- Holds up one front corner of a robot's top plate, beside a turning door.
- From the top face of the lower plate (datum), the upper plate's underside is 344 mm up.
- Both plates are 3 mm thick and have an 8 mm hole on the post's axis.
- Door, jamb, outer shell and a rubber door stop leave a space 12.8 mm across round that axis.
- Worst case: someone leans on the robot with 250 N, all of it on this post.
- The upper plate is fitted last, from above, and comes off again for repair.
- Dry indoor air with an occasional splash.
- 4,000 a year.

A round bar fits the narrow space and needs no turning to position. At 10 mm across it leaves 1.4 mm free all round. As a pin-ended column 344 mm long it buckles at about π² x 210,000 x 491/344² = 8,600 N, over thirty times the 250 N lean.

Free-cutting steel bar comes in at this diameter, so the lathe works only on the ends. Each end has a 7.85 mm spigot, 2.5 mm long, that locates in the 8 mm hole and stays below the plate's far face. The shoulders behind the spigots set the 344 mm and carry the load.

An M5 thread, 16 mm deep, in each end takes a screw through the plate, so the upper plate can be lifted off. Zinc plating deals with splashes.

The part in OpenSCAD (millimetres):

```openscad
// Door post.

$fn = 96;

DECK_T = 3;
SHELF_Z = 386;
TOP_Z = 733;
TOP_LOW = TOP_Z - DECK_T;
TAP_DRILL = 4.2;
SPIGOT = 8;  // the hole that locates a bar with this thread
SPIGOT_L = 2.5;
SPIGOT_PLAY = 0.15;
END_THREAD = 16;
HIGH_UPRIGHT_L = TOP_LOW - SHELF_Z;
DOOR_POST_D = 10;
d = DOOR_POST_D;
length = HIGH_UPRIGHT_L;
thread = 5;

// Cylinder standing on z = 0 with both rims chamfered by c
module chamfered_rod(r, h, c) {
    rotate_extrude()
        polygon([[0, 0], [r - c, 0], [r, c], [r, h - c], [r - c, h], [0, h]]);
}

difference() {
    union() {
        chamfered_rod(d / 2, length, 0.3);
        translate([0, 0, -SPIGOT_L])
            chamfered_rod((SPIGOT - SPIGOT_PLAY) / 2, length + 2 * SPIGOT_L, 0.5);
    }
    for (z = [-SPIGOT_L, length + SPIGOT_L])
        translate([0, 0, z]) {
            cylinder(d = thread, h = 2 * END_THREAD, center = true);
            cylinder(d = TAP_DRILL, h = 2 * END_THREAD + 4, center = true);
        }
}
```
